On a drone's rotor, a wedge-lock ring pair keeps the propeller nut tight, but it works only on a seat that cannot turn; this washer is that seat. It lies on a carbon propeller hub 26 mm across, round an M6 stud, and two 3 mm pins, 12 mm apart across the axis, stand 1.5 mm above the hub. The lock rings above measure 6.5 mm inside and 10.8 mm outside, and the nut presses them down with about 4.2 kN. Rotors run outdoors at up to 6,500 rpm, and 400 washers are needed a year.

Two things are asked: stand still, and spread the load. On the lock rings' own area 4.2 kN is over 70 MPa, hard on a carbon hub. A washer 18 mm across brings the average down to about 20 MPa.

It is turned from 6061-T6 bar and anodised. Two 3.1 mm holes, drilled in a jig, drop over the pins and key it. At 2 mm thick it stands 0.5 mm above the pins' ends. That matters because the lock rings overlap the holes, and would otherwise ride on the pins instead of clamping. The 6.2 mm bore passes the stud freely, so only the pins locate the washer. The upper rim has a 0.5 mm chamfer.

The part in build123d (millimetres):

```python
"""Prop washer. The drive pins keep it from turning under the wedge-lock pair."""

from build123d import *

PIN_PITCH = 12
WASHER_D, WASHER_BORE, WASHER_T, WASHER_CHAMFER = 18, 6.2, 2, 0.5
PIN_HOLE = 3.1  # in hub and washer


def turned(*points):
    """A revolve about z of the outline (radius, z)."""
    with BuildPart() as body:
        with BuildSketch(Plane.XZ):
            with BuildLine():
                Polyline(*points, close=True)
            make_face()
        revolve(axis=Axis.Z)
    return body.part


rim, edge = WASHER_D / 2, WASHER_CHAMFER
with BuildPart() as washer:
    add(turned((WASHER_BORE / 2, 0), (rim, 0), (rim, WASHER_T - edge), (rim - edge, WASHER_T), (WASHER_BORE / 2, WASHER_T)))
    with GridLocations(PIN_PITCH, 0, 2, 1):
        Hole(PIN_HOLE / 2)

result = washer.part
```
